An antenna bracket is screwed to the 3 mm plastic wall of a robot's hull, and something inside must spread its load; five a year. Measure sideways from the wall panel's centreline and upward from the two M5 screws, which sit 26 and 48 to one side. Inside, the nuts of two wall fittings reach 8 past the centreline on that side. The flat of the panel ends 55 from the centreline and 7.2 above the screws, and continues well below them. A line caught on the antenna pulls 20 N, 186 above the screws. The space is dry but may see condensation. What goes inside is glued to the wall, and a bonded sealing washer lies under each screw's head, so that no water follows the screws in.

The pull turns the bracket with 20 × 0.186 = 3.7 N m, and two screw heads alone would work that into thin plastic. A flat plate on the inside face is enough, laser-cut from 3 mm 5052 aluminium, which stands damp air uncoated. It is 45 wide, from 10 to 55 off the centreline, so it clears the wall fittings' nuts by 2 mm and fills the flat. Upward there is room for only 7 mm before the wall curves. I therefore run the plate 49 mm down, where the wall is free. When the antenna is pushed toward the hull, the lower edge bears on the wall with about 3.7 / 0.049 = 76 N along its whole width. When a line pulls the antenna away from the hull, the plate bears only on the 7 mm above the screws, and its lower part wants to lift off the wall. There the glue must hold it, so it has to cover the whole face: over 45 × 56 mm it sees about 3700 / (45 × 56² / 6) = 0.16 N/mm² at the edge, which is little for a structural adhesive. Corners of 3 mm keep it from cutting into the plastic. The two holes are 5.5, so that the screws find their threads in the bracket.

CAD program (build123d, mm):

```python
"""Backing plate."""

from build123d import *

CLEAR = {3: 3.4, 4: 4.5, 5: 5.5, 6: 6.6}  # clearance holes
CLAMP_Z = 85
CLAMP_SCREWS = (-48, -26)
BACKING, BACKING_T = (10, 55, 36, 92), 3  # from and to across the wall panel, then in height, on the scale that has the screws at CLAMP_Z
UP = (Align.CENTER, Align.CENTER, Align.MIN)
CENTRE = [(0, 0)]


def rod(d, z0, z1, at=CENTRE, mode=Mode.ADD):
    with Locations(*[(x, y, min(z0, z1)) for x, y in at]):
        Cylinder(d / 2, abs(z1 - z0), align=UP, mode=mode)


def bore(d, z0, z1, at=CENTRE):
    rod(d, z0, z1, at, Mode.SUBTRACT)


def outline(points, plane=Plane.XY):
    """A sketch through corners; a third number rounds that corner."""
    with BuildSketch() as sketch:
        with BuildLine():
            Polyline(*[p[:2] for p in points], close=True)
        make_face()
        for x, y, radius in [p for p in points if len(p) == 3]:
            fillet(sketch.vertices().sort_by_distance((x, y, 0))[0], radius)
    face = sketch.face()
    return plane * (face if face.normal_at().Z > 0 else -face)


def prism(sketch, z0, z1, mode=Mode.ADD):
    extrude(Pos(0, 0, z0) * sketch, z1 - z0, dir=(0, 0, 1), mode=mode)


def slab(length, width, corner, at=(0, 0)):
    return outline([(at[0] + i * length / 2, at[1] + j * width / 2, corner) for i, j in ((-1, -1), (1, -1), (1, 1), (-1, 1))])


def backing_outline():
    """Across the wall panel from its centreline, and up it from the line of the screws."""
    x0, x1, z0, z1 = BACKING
    return slab(x1 - x0, z1 - z0, 3, ((x0 + x1) / 2, (z0 + z1) / 2 - CLAMP_Z))


with BuildPart() as part:
    prism(backing_outline(), 0, BACKING_T)
    bore(CLEAR[5], 0, BACKING_T, [(-x, 0) for x in CLAMP_SCREWS])

result = part.part
```
